Paddy seed lies on top of this part, and as it turns it must carry measured portions down past a soft brush, which holds back the rest, and drop them into a tube. A portion is about ten grains, 0.27 g at 0.57 kg/L. The flow reaches 3.75 g/s, at a speed between 10 and 60 rpm. It turns in a chamber 37 mm wide whose round wall, on the side where the empty cells come up, has a radius of 26.1 to 26.5 mm; a grain is about 2 mm thick and must not slip past. The shaft is 10 mm in diameter with a flat 4.2 mm from its centre, and gives up to 1.8 N m. Seed dust and some damp get in. One drone has six, so 240 are needed a year.

A portion of 0.27 g needs 0.48 cm³. A round-bottomed cell 8 mm wide, 4.5 mm deep and 17 mm long holds that.

Fourteen such cells fit round a 50 mm roller with 3 mm of land between them. A second ring of 14, half a pitch on, doubles the number of drops and halves the time between them. The 28 cells give 7.7 g a turn, so 3.75 g/s needs 29 rpm, about the middle of the range.

At 50 mm diameter the gap to the wall is 1.1 to 1.5 mm, less than a grain. The length of 36 mm leaves 0.5 mm at each end.

The cells run out through the end faces, so a plain end mill cuts one ring from each end. A 2 mm web is left between the rings. Acetal machines cleanly, slides on seed and takes up hardly any water. The D-shaped bore drives it without a key or screw.

The part in build123d (millimetres):

```python
"""Roller."""

from build123d import *

SIDES = (-1, 1)
Z = Vector(0, 0, 1)
ROLLER_D = 50
ROLLER_L = 36
FLUTES, FLUTE_D, FLUTE_R, FLUTE_L = 14, 8, 24.5, 17  # a ring of cells from each end, half a pitch apart; a cell holds about ten grains
SPINDLE_D = 10
SPINDLE_FLAT = 4.2


def d_section(d, flat):
    """A round with one flat toward +x."""
    with BuildSketch() as section:
        Circle(d / 2)
        split(bisect_by=Plane.YZ.offset(flat), keep=Keep.BOTTOM)
    return section.sketch


ROLLER_BORE = (SPINDLE_D + 0.05, SPINDLE_FLAT + 0.03)


def roller_section(end):
    """Through the cells at one end."""
    with BuildSketch() as section:
        Circle(ROLLER_D / 2)
        with PolarLocations(FLUTE_R + FLUTE_D / 2, FLUTES, end * 90 / FLUTES):
            SlotCenterToCenter(FLUTE_D, FLUTE_D, mode=Mode.SUBTRACT)
    return section.sketch


with BuildPart() as roller:
    Cylinder(ROLLER_D / 2, ROLLER_L - 2 * FLUTE_L)
    for end in SIDES:
        extrude(Pos(0, 0, end * ROLLER_L / 2) * roller_section(end), FLUTE_L, -Z * end)
    extrude(d_section(*ROLLER_BORE), ROLLER_L, both=True, mode=Mode.SUBTRACT)

result = roller.part
```
